A small panel printer sits in the front wall of a steriliser and must be held there from behind. Please design what holds it.

Datum: the printer's centre, on the wall's outer face. The wall is 1.2 mm sheet with an opening 97 mm wide and 53 high. The printer's bezel, 105 × 60 mm, rests on the outside. Its body is 96 × 52 mm and reaches 62 mm back. In the back face are two M4 threads, 10 mm deep, 30 mm to either side of the centre. A cable plug sits in the same face, 20 mm below centre, and must stay free.

There is 30 mm of room beside the body on each side and 40 mm behind it. Opening the paper flap pulls the printer outward with about 6 N. The place is dry and indoors. We build 600 machines a year, with one printer each.

The printer has a bezel in front and two threads behind, so a stirrup across its back can pinch the wall between them. It is 1.5 mm galvanised sheet, laser-cut, with two bends. Inside a dry cabinet it needs no paint.

The legs stand 105 mm apart inside, 4.5 mm clear of the body on each side. Their ends meet the wall 4 mm outside the opening's edge, so they press on sheet and can't slip into the hole.

The bridge stays 2 mm off the printer's back. M4 screws through its 4.5 mm holes pull the printer inward until the bezel is tight. If the bridge touched the back first, the screws would only clamp stirrup to printer, and the bezel would stay loose.

The strip is 24 mm wide, so it ends 12 mm below centre and leaves the plug at 20 mm free.

The part in CadQuery (millimetres):

```python
"""Printer clamp. The origin is the printer's centre on the wall's outer face; Z points out of the machine and Y up."""

import cadquery as cq

SKIN = 1.2
PRINTER_BODY = (96, 52, 62)
PRINTER_SCREWS = (-30, 30)

t, (w, _, depth) = 1.5, PRINTER_BODY

inside = (
    cq.Workplane("XY", origin=(0, 0, -depth - 2))
    .box(w + 12 - 2 * t, 24, depth + 2 - SKIN, centered=(True, True, False))
    .edges("|Y and <Z")
    .fillet(t)
)

clamp = (
    cq.Workplane("XY", origin=(0, 0, -depth - 2 - t))
    .box(w + 12, 24, depth + 2 + t - SKIN, centered=(True, True, False))
    .edges("|Y and <Z")
    .fillet(2 * t)
    .cut(inside)
    .faces("<Z")
    .workplane(origin=(0, 0, 0))
    .pushPoints([(x, 0) for x in PRINTER_SCREWS])
    .hole(4.5)
)

result = clamp
```
